Design the bolt that holds an arm joint together and serves as its axle; 9,000 are needed a year, three to an arm. From the underside of its head it passes a 1.5 mm ring, then two hubs 46 mm wide together. The first hub has a 9 mm hole, 7 mm deep, in which the bolt must be fast; the rest is 8.1 mm. Next come a 2 mm thrust washer that must turn with the bolt, three disc springs (8.2 mm bore, up to 3.3 mm high together), a 4 mm M8 nut, and a handle whose M8 thread starts 7.8 mm beyond the washer and needs 7 mm of engagement. The ring's recess for the head is 16 mm wide. Tension reaches 3.5 kN, and the washer drags with about 2 N m as the joint moves.

Adding up the stack gives the length: 1.5 + 46 + 2 + 7.8 = 57.3 mm to the handle's first thread. At 66 mm under the head, 8.7 mm engages.

At 9,000 a year the bolt is cold headed from C10C steel, its thread is rolled, and only the flats are milled. The neck is 9.06 mm across and 7 mm long, knurled to press into the 9 mm hole; 5.5 mm of it lies in the hub and resists the washer's drag.

Two flats, 6.4 mm apart, run 20 mm up from the tip, so they start 1.5 mm before the washer and key it. They leave about 35 mm² of threaded section: 3.5 kN gives 100 MPa. The thread is 22 mm long, enough for nut and handle. The low domed head is 15.5 mm across, and the bolt is blackened.

The model, in OpenSCAD:

```openscad
// Pivot bolt.

$fn = 96;

BOLT_M = 8;
BOLT_L = 66;
BOLT_HEAD = 15.5;
BOLT_FLATS = 6.4;
FLATS_L = 20;
RIB_D = 9;  // the bolt's knurled neck, which is pressed into the hub
RIB_L = 7;
BOLT_RIM = 0.8;
BOLT_DOME = 3;

eps = 0.01;

// the dome's sphere is centred on the bolt's axis
rise = BOLT_DOME - BOLT_RIM;
dome_r = (pow(BOLT_HEAD / 2, 2) + pow(rise, 2)) / (2 * rise);
dome_angle = asin(BOLT_HEAD / 2 / dome_r);
dome_steps = 16;

module bolt() {
    rotate_extrude()
        polygon(concat(
            [
                [0, -BOLT_L],
                [BOLT_M / 2 - 0.8, -BOLT_L],
                [BOLT_M / 2, 0.8 - BOLT_L],
                [BOLT_M / 2, -RIB_L - 0.5],
                [RIB_D / 2 + 0.03, -RIB_L],
                [RIB_D / 2 + 0.03, 0],
                [BOLT_HEAD / 2, 0],
                [BOLT_HEAD / 2, BOLT_RIM]
            ],
            [
                for (i = [1 : dome_steps])
                    let (a = dome_angle * (1 - i / dome_steps))
                    [dome_r * sin(a), BOLT_DOME - dome_r + dome_r * cos(a)]
            ]
        ));
}

module flats() {
    for (side = [-1, 1])
        translate([0, side * (BOLT_FLATS + BOLT_M) / 2, -BOLT_L - eps])
            linear_extrude(FLATS_L + eps)
                square(BOLT_M, center = true);
}

difference() {
    bolt();
    flats();
}
```
